Between a pallet truck's skirt and its bumper rail there is an open gap on each side. Shoes and wrapping film get in. Design a strip that closes it from above; it is welded to the rail and comes off with it.

Positions are in mm out from the truck's middle / behind the fork face.
- Skirt: along 350 out to 350/430, then at 45° to 270/510. Its outer corners have a 26 mm radius.
- Rail's inner face: along 386 out, from 85 to 438 behind, then at 45° to 314/510, where it runs on against the skirt. Its inner corners have a 20 mm radius.
- The rail's top edge is 92 mm above the floor. Round spacers in the gap reach 85 mm.

Someone may stand on it: 800 N over a shoe 100 mm wide. The two sides mirror each other, 600 strips a year.

The strip hangs on the rail and must stay free of the skirt, so it works as a short shelf. It is 35.5 mm wide along the side and stops 0.5 mm from the skirt, which lets the rail be taken off.

With 800 N right at the free edge, 3 mm plate sees 800 x 35.5 / (100 x 3² / 6) = 189 MPa. S235 stands that; 2 mm would not. The strip lies flush with the rail's top, and its underside is 4 mm above the spacers.

Its outer corners follow the rail's 20 mm radius. At the back, the gap narrows to a point. I end the strip 23 mm before it, where the strip is still 11 mm wide, because a sharp sliver would be hard to cut and weld.

It is laser-cut and flat, without a top or bottom, so one shape turned over serves both sides.

The model, in CadQuery:

```python
"""Skirt ledge. Closes the gap between the skirt and the bumper rail, on the right side.

z = 0 is the middle of its thickness, 90.5 mm above the floor.
"""

from math import radians, tan
import cadquery as cq

BULKHEAD_Y, BULKHEAD_T = 74, 8
BODY_FRONT = BULKHEAD_Y + BULKHEAD_T
BODY_X = 350
SKIRT_T = 6
SEAM = 0.5
TAIL_Y = 510
PLINTH = [(BODY_X, BODY_FRONT), (BODY_X, 430), (270, TAIL_Y)]
BUMPER_X = 421
BUMPER_D = 30
RAIL_T = 5
RAIL_R = 20
RAIL = [(BUMPER_X - BUMPER_D, 85), (BUMPER_X - BUMPER_D, 440), (316, TAIL_Y + RAIL_T)]
LEDGE_T = 3


def plate(*corners):
    """A polygonal plate; a third number rounds that corner."""
    body = cq.Workplane("XY").polyline([c[:2] for c in corners]).close().extrude(LEDGE_T / 2, both=True)
    for x, y, *radius in corners:
        if radius:
            body = body.edges("|Z").edges(cq.selectors.NearestToPointSelector((x, y, 0))).fillet(radius[0])
    return body


inset = RAIL_T * tan(radians(22.5))
(x, front), (_, corner), (end, _) = RAIL
ledge = plate(
    (BODY_X + SEAM, front),
    (x - RAIL_T, front),
    (x - RAIL_T, corner - inset, RAIL_R),
    (end - inset, TAIL_Y, RAIL_R),
    (PLINTH[2][0] + 12, TAIL_Y),
    (PLINTH[2][0] + 12, TAIL_Y - 11),
    (BODY_X + SEAM, PLINTH[1][1] + SEAM, RAIL_R + SKIRT_T),
)

result = ledge
```
